A dark upright strip runs up the middle of a robot's chest, and the stylists want a bright metal line round it. Design that trim.

Heights are from the waist seam. The strip starts at the seam, is 35 mm wide at its face, and ends in a half circle at 304.5. It stands about 8 mm off the white ABS chest cover, and its sides widen by 4° toward the cover. The cover's surface leans forward about 2° and is slightly curved. A cloth waistcoat lies on both sides, with its edge 24 mm from the centre line, and a bow tie hangs from 320 upward.

Visitors touch it, and it is wiped with a damp cloth. It carries no load. 1,000 a year.

Bright metal on a curved seat, with nothing to carry: that suits chrome-plated moulded ABS. ABS plates well, and a mould can give the back the cover's own shape, so the trim can be bonded without gaps. A bent metal strip would have to be fitted to that curve by hand.

It is a long U, open at the waist, where the strip runs on to the seam. It starts 2 mm above the strip's foot.

The outside is 45 mm wide, which leaves just over 1 mm to the waistcoat's edge. The inside clears the strip by 0.3 mm a side. That leaves a rim a little over 4 mm wide.

Bond the strip on first, then the trim over it. Both widen toward the cover, so the 0.3 mm holds all the way on. The other way round, the strip's back, about 36.2 mm wide, would have to pass the trim's front opening of 36.3 mm, with less than 0.1 mm a side, and moulding tolerance and plating can use that up.

It stands about 3 mm proud, so the strip still rises 5 mm above it. The sides have 4° of draft, and the outer edge is rounded to 1.5 mm for fingers and cloths.

The model, in CadQuery:

```python
"""Strip bezel, in its place on the robot: z is measured from the floor, with the waist seam at 476, and the front looks to -Y."""

import math
import cadquery as cq

DRAFT = 1.5
SEAM, BOND, PAST = 0.2, 0.05, 3  # half a seam's gap, a bond line, a half body's run past its parting
BODY_ROWS = [
    (0, 223, 229, 14, 0.25, 16, 0, 230, 2.7),
    (120, 220, 227, 14, 0.24, 20, 0, 228, 2.7),
    (200, 216, 223, 13, 0.23, 27, 0, 222, 2.8),
    (260, 209, 215, 10, 0.19, 36, 0, 211, 2.8),
    (305, 197, 198, 8, 0.14, 35, 0, 194, 2.9),
    (350, 180, 167, 6, 0.09, 21, 0, 167, 3),
    (400, 162, 145, 4.6, 0.06, 5, 0, 144, 3.1),
    (460, 153, 138, 3.9, 0.05, 0, 0, 136, 3.2),
    (560, 166, 140, 3.7, 0.04, 0, 0, 137, 3.2),
    (660, 183, 144, 3.6, 0.03, 0, 0, 140, 3.2),
    (760, 203, 148, 3.6, 0.02, 0, 0.02, 144, 3.1),
    (830, 211, 148, 3.6, 0.01, 0, 0.08, 146, 3),
    (880, 210, 146, 3.1, 0, 0, 0.18, 145, 2.8),
    (904, 197, 144, 2.6, 0, 0, 0.26, 143, 2.5),
    (922, 167, 141, 2.2, 0, 0, 0.32, 141, 2.2),
    (938, 144, 139, 2, 0, 0, 0.35, 139, 2),
    (960, 138, 137, 2, 0, 0, 0.35, 137, 2),
    (1030, 136, 135, 2, 0, 0, 0.35, 135, 2),
]
WAIST_Z = 476
TORSO_SPAN = (WAIST_Z, 980)
STRIP_W, STRIP_TOP, STRIP_RISE, BEZEL_W, BEZEL_RISE = 36, 781, 8, 46, 3


def slope(degrees):
    return math.tan(math.radians(degrees))


def blend(rows, step):
    """Rows at even steps, on curves that pass through the given ones and never overshoot them."""
    gaps = [math.hypot(b[0] - a[0], max(abs(v - u) for u, v in zip(a[1:], b[1:]))) for a, b in zip(rows, rows[1:])]
    rates = [[(v - u) / h for u, v in zip(a, b)] for a, b, h in zip(rows, rows[1:], gaps)]
    slopes = [rates[0], *([2 * p * q / (p + q) if p * q > 0 else 0 for p, q in zip(a, b)] for a, b in zip(rates, rates[1:])), rates[-1]]
    out, count = [], round(sum(gaps) / step)
    for i in range(count + 1):
        s, k = i * sum(gaps) / count, 0
        while k < len(gaps) - 1 and s > gaps[k]:
            s, k = s - gaps[k], k + 1
        t, h = s / gaps[k], gaps[k]
        out.append([(1 + 2 * t) * (1 - t) ** 2 * a + t * (1 - t) ** 2 * h * p + t * t * (3 - 2 * t) * b + t * t * (t - 1) * h * q
                    for a, b, p, q in zip(rows[k], rows[k + 1], slopes[k], slopes[k + 1])])
    return out


def arch(fullness, count):
    """Half a unit superellipse from (1, 0) over (0, 1) to (-1, 0), with its points crowded at the corners."""
    crowd, quarter = 0.8 * (1 - 2 / fullness), []
    for k in range(count + 1):
        s = 2 * k / count - 1
        turn = math.pi / 4 * (1 + s - crowd * math.sin(math.pi * s) / math.pi)
        c, n = abs(math.cos(turn)), abs(math.sin(turn))
        reach = (c ** fullness + n ** fullness) ** (-1 / fullness)
        quarter.append((c * reach, n * reach))
    return quarter + [(-u, v) for u, v in quarter[-2::-1]]


def inward(rings, inset):
    """The rings moved into the body, square to its surface."""
    count, last, moved = len(rings[0]), len(rings) - 1, []
    middle = rings[last // 2]
    centre = sum(middle, cq.Vector()) / count
    sense = (middle[2] - middle[0]).cross(rings[last // 2 + 1][1] - middle[1]).dot(middle[1] - centre)
    for i, ring in enumerate(rings):
        moved.append([])
        for j, point in enumerate(ring):
            across = ring[min(j + 1, count - 1)] - ring[max(j - 1, 0)]
            normal = across.cross(rings[min(i + 1, last)][j] - rings[max(i - 1, 0)][j]).normalized() * math.copysign(1, sense)
            moved[-1].append(point - normal * inset)
    return moved


def lofted(rings, inset=0):
    """A smooth solid through open rings of points, each shut by a straight line."""
    moved = inward(rings, inset)
    for end in (0, -1):
        ring = rings[end]
        square = (ring[len(ring) // 3] - ring[0]).cross(ring[2 * len(ring) // 3] - ring[0]).normalized()
        level = sum(p.dot(square) for p in moved[end]) / len(ring)
        moved[end] = [p + square * (level - p.dot(square)) for p in moved[end]]
    wires = []
    for ring in moved:
        curve = cq.Edge.makeSpline(ring, parameters=list(range(len(ring))))
        wires.append(cq.Wire.assembleEdges([curve, cq.Edge.makeLine(ring[-1], ring[0])]))
    return cq.Solid.makeLoft(wires)


def body_ring(row, past=PAST):
    """One section of the front of base and torso."""
    z, half, front, full, taper, hollow, drop = row[:7]
    ring = []
    for u, v in arch(full, 12):
        depth = (front + past) * v - past - hollow * v * math.cos(math.pi / 2 * u) ** 2
        ring.append(cq.Vector(u * (half * (1 - taper * v * v) - slope(DRAFT) * front * v), -depth, z - drop * depth))
    return ring


def body(inset, low, high):
    """The front half of base and torso, inset from the skin, from below low to above high."""
    rings = [body_ring(row) for row in blend(BODY_ROWS, 18)]
    return lofted([ring for ring in rings if low - 30 < ring[0].z < high + 30], inset)


def strip_body(width, rise, edge=0, past=0):
    """A round-ended bar that stands on the front, from the waist seam up."""
    half = width / 2
    length = STRIP_TOP - WAIST_Z + (width - STRIP_W) / 2
    top = cq.Plane(origin=(0, -137.5 - rise, WAIST_Z), xDir=(1, 0, 0), normal=(0, -1, -slope(2)))
    bar = cq.Workplane(top)
    for depth in (0, 16):
        grow = depth * slope(4)
        side, foot = half + grow, 2 * SEAM - past - grow
        bar = (
            bar.workplane(offset=-depth)
            .moveTo(side, length - half)
            .lineTo(side, foot)
            .lineTo(-side, foot)
            .lineTo(-side, length - half)
            .threePointArc((0, length + grow), (side, length - half))
            .close()
        )
    bar = bar.loft(ruled=True, combine=False)
    if edge:
        bar = bar.faces("<Y").edges().fillet(edge)
    return bar


result = (
    strip_body(BEZEL_W - 1, BEZEL_RISE, 1.5, -2)
    .cut(strip_body(STRIP_W - 0.4, STRIP_RISE, past=8))
    .cut(cq.Workplane(obj=body(-BOND, *TORSO_SPAN)))
)
```
